Closes the mouth of an actuator's cover tube and guides the 22 mm rod that slides through it. It must keep out dirt and water at 0.1 bar, and come off for a new wiper.

Z is forward from the tube's end:
- Tube: 35 across outside. Inside, a smooth bore of 32.4 runs back 2.2 mm, then an M32x1 thread to 12 mm.
- Rod guide: a bought bush, 22 × 25 × 10, pressed in.
- Wiper: 22 × 28, 4 mm wide in its groove and 6 overall, lip outward.
- With the rod fully in, a ring 23.9 across on it stops at Z 12.
- Inside, the drive nut comes no nearer than Z −25.

The bush should sit well forward, as the rod's steadiness depends on its distance from the nut. Quantity: 20,000 a year.

All the features but the spanner hole share one axis, so I turn the cap from thick 6061 tube and anodise it.

A 10 mm spigot screws into the tube. Between its thread and the flange, a neck 30 across and 2.2 wide holds an O-ring 30 × 1.5. The smooth bore leaves 1.2 mm for the cord, a 20% squeeze.

The bush presses in from behind to Z 4.5, against a land 1 mm thick. That is as far forward as the wiper allows. Its 25 mm seat leaves 2.5 mm of wall under the neck.

The wiper's groove, 28 across and 4 wide, starts just past the land. A nose 31 across carries it and ends at Z 10.5, so the wiper's lip, at 11.5, stays clear of the ring on the rod. The 24.5 mm mouth lets the grooving tool in and the lip out.

The flange is 5 mm thick and flush with the tube. A 2.5 mm hole in its rim takes a pin spanner.

The part in OpenSCAD (millimetres):

```openscad
// Tube cap. It carries the rod's front bush and, in its nose, the wiper.

$fn = 96;

TUBE_D = 35;
CAP_T = 5;
CAP_THREAD = 32;
CAP_SPIGOT = 10;
CAP_NECK = 30;
CAP_NECK_W = 2.2;
CAP_BORE = 22.6;
CAP_NOSE_D = 31;
CAP_NOSE_L = 5.5;
SPANNER_HOLE = 2.5;
LINER_D = 25;
LINER_END = 4.5;
// ISO 6195-C wiper groove
WIPER_D = 28;
WIPER_W = 4;
WIPER_LIP_D = 24.5;
WIPER_START = LINER_END + 1;
CAP_END = CAP_T + CAP_NOSE_L;
eps = 0.01;

// A round peg, d across at z0, that narrows toward z1 by its draft.
module peg(d, z0, z1, draft = 0) {
    length = z1 - z0;
    translate([0, 0, z0])
        cylinder(h = length, r1 = d / 2, r2 = d / 2 - length * tan(draft));
}

// A closed profile of [diameter, z], revolved about Z.
module turned(profile) {
    rotate_extrude()
        polygon([for (p = profile) [p[0] / 2, p[1]]]);
}

difference() {
    turned([
        [CAP_BORE, -CAP_SPIGOT],
        [CAP_THREAD - 1.2, -CAP_SPIGOT],
        [CAP_THREAD, 0.6 - CAP_SPIGOT],
        [CAP_THREAD, -CAP_NECK_W],
        [CAP_NECK, -CAP_NECK_W],
        [CAP_NECK, 0],
        [TUBE_D, 0],
        [TUBE_D, CAP_T - 0.6],
        [TUBE_D - 1.2, CAP_T],
        [CAP_NOSE_D, CAP_T],
        [CAP_NOSE_D, CAP_END - 1],
        [CAP_NOSE_D - 1.2, CAP_END],
        [CAP_BORE, CAP_END]
    ]);
    peg(LINER_D, -CAP_SPIGOT - eps, LINER_END);
    peg(LINER_D + 0.6 + 2 * eps * tan(15), -CAP_SPIGOT - eps, 2 - CAP_SPIGOT, draft = 15);
    peg(WIPER_LIP_D, WIPER_START, CAP_END + eps);
    peg(WIPER_D, WIPER_START, WIPER_START + WIPER_W);
    // for a DIN 1810 B pin spanner
    translate([0, -TUBE_D / 2 - eps, CAP_T / 2])
        rotate([-90, 0, 0])
            cylinder(h = SPANNER_HOLE + eps, d = SPANNER_HOLE);
}
```
